- Needed: 4,000 a year, one for each side of a robot's cabin.
- It ends the opening swing of two doors, one above the other, and keeps three cabin plates in line beside the door hinges.
- Heights from the top of the floor plate: middle plate 260.5 to 263.5 mm, underside of the top plate 525 mm. All plates are 3 mm aluminium. The rod passes through the middle one in an 8.3 mm hole.
- Its axis lies 17.5 mm inboard of the hinge axis.
- Each door has two die-cast aluminium heels, 231 mm apart, made to meet an 8 mm round. Each is 18 mm high, and the middle of the lowest is 11 mm above the floor plate.
- A door drive pushes with up to 1.2 N m before its coupling slips.
- The top plate is lowered on last and must find its place.
- Indoors, wiped with damp cloths.

At a lever of 17.5 mm, 1.2 N m becomes 69 N, shared by two heels. An 8 mm steel rod held at each plate sees less than 25 MPa from that, which leaves a large reserve for a hand that pushes an open door further.

Bright C45 bar already has the diameter the heels need, so only the ends are turned. Each has a spigot 6.04 mm across and 4 mm long. The lower one is pressed into a 6 mm reamed hole in the floor plate, and its shoulder sets the height. The upper one enters a looser hole in the top plate as that comes down.

The length between shoulders is 524.5 mm, 0.5 mm less than the gap, so the cabin's posts and not this rod set the plates' distance. The spigots have 0.5 mm lead-in chamfers, and the shoulders are broken by 0.3 mm. Zinc plating protects the steel.

The part in CadQuery (millimetres):

```python
"""Stop rod. Stops both doors of its side, and dowels the three plates beside their bushes; origin on the lower shoulder."""

import cadquery as cq

MID_SEAM = 631
ROD_D = 8
ROD_SPIGOT = (6, 4)
ROD_PRESS = 0.04
ROD_LEAD = 0.5
ROD_BREAK = 0.3
DOOR_PLAY = 1
FLOOR_Z = 369  # top of the floor plate; the top plate is its image about the middle seam, raised by the doors' end play
TOP_Z = 2 * MID_SEAM - FLOOR_Z + DOOR_PLAY
ROD_L = TOP_Z - FLOOR_Z - 0.5

spigots = (
    cq.Workplane("XY", origin=(0, 0, -ROD_SPIGOT[1]))
    .circle((ROD_SPIGOT[0] + ROD_PRESS) / 2)
    .extrude(ROD_L + 2 * ROD_SPIGOT[1])
    .edges("%CIRCLE")
    .chamfer(ROD_LEAD)
)

rod = (
    cq.Workplane("XY")
    .circle(ROD_D / 2)
    .extrude(ROD_L)
    .edges("%CIRCLE")
    .chamfer(ROD_BREAK)
    .union(spigots)
)

result = rod
```
